The fibre lining in the door of a 1700 °C furnace needs a metal wall round it that keeps the boards together when the door opens. Sizes are from the tube's axis, the seam and the lining's underside.

- The boards make a block 280 mm wide, 140 mm deep and 340 mm high. At the seam their outer corners are stepped back 3 mm over a width of 12 mm.
- A stainless floor plate, 282 mm wide, lies under the block and is joined to this wall.
- Two thermocouples with 8 mm ceramic sheaths enter through the wall opposite the seam, 13 mm to each side at height 222. The wall grows as it heats, and must not press on them.
- Two terminal tabs, 24 mm wide, are joined to the same wall, 60 mm to each side, over its top 25 mm.
- Cooling air passes outside. The outer shell's flanges come within 144 mm of the axis on each side. On one side a fan guard comes within 142.5 mm, beside the wall's top 7 mm, from 120 mm behind the seam to the rear corner.
- 30 a year.

Fibre board is soft and can't be trusted to hold itself in a swinging door. A folded U of sheet grips the block on three sides, and lips 12 mm wide turn in at the seam to stop the boards from sliding out. The lips lie in the boards' stepped corners, 1 mm behind the seam, so they don't meet the other half.

I use 1 mm stainless 304. It stands the heat beside the lining without a coating, and welds to the floor and the terminal tabs, which are stainless too. The sheet is laser-cut; the lips are folded first, then the corners.

The outside is 282 mm wide. That leaves 3 mm to the shell's flanges on each side, so the casing can grow without touching the cool skin. The fan guard is nearer, 1.5 mm off. That is still enough: 300 K of heating moves the side wall out by 141 × 0.000017 × 300 = 0.7 mm.

The two thermocouple holes are 12 mm for an 8 mm sheath. With 2 mm all round, the wall can move as it heats and won't load the brittle ceramic.

The part in CadQuery (millimetres):

```python
"""Port casing."""

import cadquery as cq

SIDES = (-1, 1)
STANDOFF_H = 10
SEAM = 1
CAP_T = 2
CASING, CASING_T = 140, 1
LIP = 12
LINING_Z = CAP_T + STANDOFF_H
LINING_H = 340
PORT_X = 13
PORT_Z = 234
PORT_D = 8
PORT_BORE = PORT_D + 2


def ports(z):
    return [(s * PORT_X, z) for s in SIDES]


def casing_wall():
    """The inner wall; its lips keep the lining in. z = 0 is the lining's underside."""
    x = CASING + CASING_T
    width, depth = 2 * x, x - SEAM
    middle = cq.Workplane("XY", origin=(0, (x + SEAM) / 2, 0))
    outside = middle.rect(width, depth).extrude(LINING_H).edges("|Z").fillet(2 * CASING_T)
    inside = (
        middle.rect(width - 2 * CASING_T, depth - 2 * CASING_T)
        .extrude(LINING_H)
        .edges("|Z")
        .fillet(CASING_T)
    )
    opening = (
        cq.Workplane("XY", origin=(0, SEAM, 0))
        .rect(2 * (x - LIP), 2 * CASING_T)
        .extrude(LINING_H)
    )
    return outside.cut(inside).cut(opening)


port_holes = (
    cq.Workplane("XZ", origin=(0, CASING, 0))
    .pushPoints(ports(PORT_Z - LINING_Z))
    .circle((PORT_BORE + 2) / 2)
    .extrude(-CASING_T)
)

result = casing_wall().cut(port_holes)
```
